Positions are from the middle of the panel's bottom front edge: x sideways, y back, z up, in mm.

- The part closes a 1U patch panel over its wire ends, comes off with a screwdriver, and must be earthed to the front plate.
- Front plate: back of the face at y = 1.5; top flange to y = 13, x = ±209.5, underside z = 42.15. Side wings have their outside at x = ±221; their top edge is at z = 30 to y = 27.5, falls at 45° to z = 13.5, and runs level to y = 72.
- Tray: cheeks outside at x = ±219.2, to z = 39. Shelf top at z = 13.5, with M3 threads at x = -78.65 and 62.65, y = 83.
- Cables up to 7.5 thick leave rearward on the shelf; beside each thread the nearest stand 11.1 away, centre to centre.
- Cable clamps reach y = 75 and z = 29.
- Dry rooms, hand loads only. 50,000 a year.

Sliding the front edge under the flange leaves only the rear to be screwed, so two screws hold the cover. It is 1.2 mm galvanised steel, blanked, folded and powder coated, with its earth contacts masked.

The top lies at 41.4 mm. Eight dimples, 0.75 mm high and 55 mm apart, fill the gap to the flange and make the earth contact. They only just fill it: with feet level on the shelf nothing would press them, and any play in the folds could break the contact. The feet therefore stand 1.5 mm above the shelf when free; the screws, 6 mm behind the rear wall, draw them down and tip the front up against the flange. The front edge is set back to y = 3; only the outer corners reach the face and stop the cover.

The sides follow the wings, with a 0.7 mm seam along the slope.

The rear wall has its inside at y = 75.8, 0.8 mm behind the clamps. It ends at z = 23, which leaves 9.5 mm over the shelf for 7.5 mm cables.

Two feet, 12 mm wide, stand between cables with about 1.4 mm to spare on each side. Their slots allow 1 mm of travel front to back.

The part in CadQuery (millimetres):

```python
"""Cover."""

import cadquery as cq

PANEL_H = 43.65
PANEL_T = 1.5
BANK_PITCH = 141.3
FLANGE_X = 209.5
RELIEF_W = 1.5
BODY_X = 221.0
WING_H = 30.0
SLOPE_Y = 27.5
SHEET_T, SHEET_R, EDGE_R = 1.2, 1.2, 1.0
SHELF_Z = 13.5
ADJUST = 1.0
M3_CLEAR = 3.4
COVER_Z, SIDE_Z, COVER_REAR, SEAM = 41.4, 36.0, 77.0, 1.0
COVER_FRONT, REAR_WALL_X, EXIT_X, EXIT_Z = 3.0, 217.0, 214.0, 23.0  # cable exits
FOOT_W = 12.0
FOOT_REAR = 88.5
FOOT_SCREW_Y = 83.0
FOOT_FREE = 1.5  # the screws draw the feet down by this and press the dimples against the flange
FOOT_Z = SHELF_Z + FOOT_FREE
DIMPLE_D = 2.0
DIMPLE_Y = 8.0
DIMPLE_PITCH = 55.0
CABLE_X = -8.0  # shifts the feet sideways with the cables
FOOT_XS = [CABLE_X + side * BANK_PITCH / 2 for side in (-1, 1)]
DIMPLE_H = PANEL_H - PANEL_T - COVER_Z
SLOPE_END = SLOPE_Y + WING_H - SHELF_Z
COVER_SIDE = [(PANEL_T, SIDE_Z), (PANEL_T, WING_H), (SLOPE_Y + SEAM, WING_H),
              (SLOPE_END + SEAM, SHELF_Z), (COVER_REAR, SHELF_Z), (COVER_REAR, SIDE_Z)]

mid = SHEET_T / 2
bend = SHEET_R + SHEET_T  # outside radius of a fold
wall_y = COVER_REAR - mid
side_rear = COVER_REAR - bend

# top and its side folds
cover = (
    cq.Workplane("XZ", origin=(0, COVER_REAR, 0))
    .moveTo(-BODY_X, SIDE_Z)
    .lineTo(-BODY_X, COVER_Z - bend)
    .tangentArcPoint((bend, bend))
    .lineTo(BODY_X - bend, COVER_Z)
    .tangentArcPoint((bend, -bend))
    .lineTo(BODY_X, SIDE_Z)
    .lineTo(BODY_X - SHEET_T, SIDE_Z)
    .lineTo(BODY_X - SHEET_T, COVER_Z - bend)
    .tangentArcPoint((-SHEET_R, SHEET_R))
    .lineTo(bend - BODY_X, COVER_Z - SHEET_T)
    .tangentArcPoint((-SHEET_R, -SHEET_R))
    .lineTo(SHEET_T - BODY_X, SIDE_Z)
    .close()
    .extrude(COVER_REAR - PANEL_T)
)
side = (
    cq.Workplane("YZ", origin=(BODY_X - SHEET_T, 0, 0))
    .polyline(COVER_SIDE)
    .close()
    .extrude(SHEET_T)
    .edges("|X and (not >Z)")
    .fillet(EDGE_R)
)
cover = cover.union(side).union(side.mirror("YZ"))

# set back under the flange; cleared for the rear fold
cover = cover.cut(
    cq.Workplane("XY").rect(2 * (FLANGE_X + RELIEF_W), 2 * COVER_FRONT).extrude(COVER_Z)
).cut(
    cq.Workplane("XY")
    .center(0, COVER_REAR)
    .rect(2 * (REAR_WALL_X + SHEET_T), 2 * (COVER_REAR - side_rear + mid))
    .extrude(COVER_Z)
)

# rear wall
rear_wall = (
    cq.Workplane("YZ")
    .moveTo(side_rear - mid, COVER_Z)
    .lineTo(side_rear, COVER_Z)
    .tangentArcPoint((bend, -bend))
    .lineTo(COVER_REAR, EXIT_Z)
    .lineTo(COVER_REAR - SHEET_T, EXIT_Z)
    .lineTo(COVER_REAR - SHEET_T, COVER_Z - bend)
    .tangentArcPoint((-SHEET_R, SHEET_R))
    .lineTo(side_rear - mid, COVER_Z - SHEET_T)
    .close()
    .extrude(REAR_WALL_X, both=True)
)
tabs = (
    cq.Workplane("XY", origin=(0, wall_y, (EXIT_Z + SHELF_Z) / 2))
    .pushPoints([(side_sign * (EXIT_X + REAR_WALL_X) / 2, 0) for side_sign in (-1, 1)])
    .box(REAR_WALL_X - EXIT_X, SHEET_T, EXIT_Z - SHELF_Z)
)
cover = cover.union(rear_wall).union(tabs)

for x in FOOT_XS:
    foot = (
        cq.Workplane("YZ", origin=(x, 0, 0))
        .moveTo(COVER_REAR - SHEET_T, EXIT_Z)
        .lineTo(COVER_REAR - SHEET_T, FOOT_Z + bend)
        .tangentArcPoint((bend, -bend))
        .lineTo(FOOT_REAR, FOOT_Z)
        .lineTo(FOOT_REAR, FOOT_Z + SHEET_T)
        .lineTo(COVER_REAR + SHEET_R, FOOT_Z + SHEET_T)
        .tangentArcPoint((-SHEET_R, SHEET_R))
        .lineTo(COVER_REAR, EXIT_Z)
        .close()
        .extrude(FOOT_W / 2, both=True)
    )
    cover = cover.union(foot)

cover = cover.edges("|Z and >Y").fillet(3 * EDGE_R)
cover = (
    cover.edges("|Y")
    .filter(lambda e: abs(e.Center().z - EXIT_Z) < 0.01)
    .fillet(3 * EDGE_R)
)

slots = (
    cq.Workplane("XY", origin=(0, 0, FOOT_Z))
    .pushPoints([(x, FOOT_SCREW_Y) for x in FOOT_XS])
    .slot2D(ADJUST + M3_CLEAR, M3_CLEAR, 90)
    .extrude(SHEET_T)
)
cover = cover.cut(slots)

cone = cq.Solid.makeCone(DIMPLE_D / 2 + DIMPLE_H, DIMPLE_D / 2, DIMPLE_H)
dimples = (
    cq.Workplane("XY", origin=(0, DIMPLE_Y, COVER_Z))
    .rarray(DIMPLE_PITCH, 1, 8, 1)
    .eachpoint(lambda loc: cone.moved(loc), True)
    .combine()
)
cover = cover.union(dimples).cut(dimples.translate((0, 0, -SHEET_T)))

result = cover
```
